An infrared sensor looks sideways out of a floor robot's bumper to follow walls. It needs a window that keeps dust out and carries the sensor.

Datum: robot centre and floor. The bumper wall is 2.6 mm thick. Its outer face has a 175 mm radius at 13 mm up and leans in by 1°. The opening is 47 x 23 mm with 4 mm corners, from 26 to 73 mm ahead of centre and 37 to 60 mm up, cut square to the robot's right side, where the window sits. The sensor, 22 x 12 mm, is fixed to the window's back, centred 49 mm ahead and 49 mm up.

The window is fitted from inside. Furniture may press on the bumper with 16 N and should not scratch the window. Household dust and damp cloths. We need 50,000 a year.

The window must pass infrared and take knocks, which points to polycarbonate in a dark, infrared-clear grade. Moulding gives the curve that matches the bumper wall.

A flange 53 x 29 mm and 1.6 mm thick lies against the wall's inner face. It overlaps the opening by 3 mm all round, which is the glue land. Glue avoids screws in a visible face. A push on the pane itself would pull on this joint, so furniture must be kept off it. The flange's back follows the same curve and takes the sensor.

Nothing stands in the opening: the flange's plain face closes it from behind, 2.6 mm below the bumper's surface. The wall leans in, so flat upright furniture touches the bumper below the window before it can rub it. A low rail at the window's own height reaches further in: over the opening's length the wall's curve bulges 1.7 mm past a straight edge, so a raised land that filled the opening to 0.8 mm below the surface would stand 0.9 mm in the rail's way. The flange's face, 2.6 mm deep, clears the rail by 0.9 mm. The mould parts in the middle of the flange, and the gate is on the upper edge, hidden inside.

CAD program (CadQuery, mm):

```python
"""Side window, in its place on the robot: the origin is the robot's centre on the floor, -x is ahead and +y is its right."""

from math import radians, tan
import cadquery as cq

DRAFT = 1
R, WALL = 175, 2.6  # the wall's foot; it leans in by DRAFT
SILL = 13
SIDE_WINDOW = (-73, -26, 37, 60)  # x, x, z, z


def lean(height, draft=DRAFT):
    return abs(height) * tan(radians(draft))


def wall_r(z, depth=0):
    return R - lean(z - SILL) - depth


def band(outer, inner):
    """The ring between two depths under the outer wall's face."""
    return (
        cq.Workplane("XZ")
        .polyline([(wall_r(0, inner), 0), (wall_r(0, outer), 0), (wall_r(90, outer), 90), (wall_r(90, inner), 90)])
        .close()
        .revolve(360, (0, 0), (0, 1))
    )


x0, x1, z0, z1 = SIDE_WINDOW
outline = (
    cq.Workplane("XZ", origin=(0, 145, 0))
    .center((x0 + x1) / 2, (z0 + z1) / 2)
    .rect(x1 - x0 + 2 * 3, z1 - z0 + 2 * 3)
    .extrude(-35)
    .edges("|Y")
    .fillet(6)
)

pane = band(WALL, WALL + 1.6).intersect(outline)  # its face stays plain, so that a straight rail clears it

result = pane
```
